Wet air leaves the impeller of a window cleaning robot at its rim and must be led upward, away from the circuit boards beside it. Design the wall that does this. One is needed in each robot, 100,000 a year.

Measured in mm from the fan's axis and from the flat lid on which the wall stands:
- The impeller has a radius of 28.5, turns at 25,000 rpm and reaches up to 12.8.
- The fan's frame lies above, at 14.8. Its own round wall continues the air's way from radius 32.2 to 34.1, and screws press it down.
- Three posts rise from the lid to the frame on radius 38, at 76, 205 and 320°. They are 6.4 across at the foot and taper to 6. They end at 15.3, on the floors of pockets 0.5 deep in the frame.
- The air is warm and carries glass cleaner.
- The line fits it by hand, without adjusting.

The simplest answer is a plain ring, clamped between lid and frame, with no screws of its own. It is 14.8 mm high and its bore has a radius of 32.2 mm at the foot, so the air has 3.7 mm beside the impeller to turn upward. At the top its wall meets that of the frame, within 0.2 mm.

With pockets 0.5 mm deep, the posts stop the frame at 15.3 - 0.5 = 14.8 mm too, so a ring moulded 0.1 mm short lies loose and lets wet air out toward the boards. I therefore ask the frame's designer to deepen the pockets to 0.8 mm. The posts then end 0.3 mm short of their floors, and the frame rests on the ring alone.

Three sleeves, as high as the ring and with walls of 1.5 mm, drop over the posts. Flat ears at the foot would locate the ring too, but the screws would then pull on the frame 4 mm outside the wall that carries it, and bend its lugs. The sleeves carry it right round each screw. Their holes narrow with the posts, from 6.6 mm at the foot to 6.2 at the top, and centre the ring with about 0.1 mm of play a side. Upside down they jam on the posts, and the posts' uneven angles allow only one position.

I mould it in glass-filled nylon, which stays stiff in the warm exhaust while it is clamped. The wall thins from 1.9 mm at the foot to 1.5 at the top, inside and out, so it draws straight off the core. The whole shape then lies in one mould half, against a flat plate that carries only the pins for the three holes.

CAD program (CadQuery, mm):

```python
"""Fan hood."""

import math
import cadquery as cq

DRAFT = 0.75
BOSS_D = 6
SPLIT_Z = 38                    # underside of the lid, which is 2.2 thick
COVER_Z = SPLIT_Z + 2.2
HOOD_R, HOOD_WALL, HOOD_TOP, FAN_PCR, FAN_ANGLES = 32.3, 1.7, 55, 38, (76, 205, 320)


def polar(r, angle):
    return r * math.cos(math.radians(angle)), r * math.sin(math.radians(angle))


def pegs(spots, d, root, tip, taper=DRAFT):
    """Round bosses, or the holes of core pins: d across at the tip, and wider toward the root by the draft."""
    height = tip - root
    wide = d / 2 + height * math.tan(math.radians(taper))
    peg = cq.Solid.makeCone(wide, d / 2, height)
    return (
        cq.Workplane("XY", origin=(0, 0, root))
        .pushPoints(spots)
        .eachpoint(lambda loc: peg.moved(loc), useLocalCoordinates=True)
    )


FAN_SCREWS = [polar(FAN_PCR, a) for a in FAN_ANGLES]


def flue(foot, top):
    """The closed wall that leads the damp exhaust from the impeller up to the frame, past the circuit boards."""
    return (
        cq.Workplane("XZ")
        .polyline([
            (HOOD_R - 0.1, foot),
            (HOOD_R + HOOD_WALL + 0.1, foot),
            (HOOD_R + HOOD_WALL - 0.1, top),
            (HOOD_R + 0.1, top),
        ])
        .close()
        .revolve(360, (0, 0), (0, 1))
    )


def make_fan_hood():
    """The wall round the impeller, clamped between lid and frame; three sleeves locate it on the lid's posts.
    The frame's pockets are to be 0.8 deep, so that the posts don't stop the frame.
    The lid's face, from which the brief measures heights, is at z = COVER_Z = 40.2."""
    return (
        flue(COVER_Z, HOOD_TOP)
        # the sleeves carry the frame round its screws; their holes taper with the posts
        .union(pegs(FAN_SCREWS, 9.2, COVER_Z, HOOD_TOP))
        .cut(pegs(FAN_SCREWS, BOSS_D + 0.2, COVER_Z, HOOD_TOP))
    )


result = make_fan_hood()
```
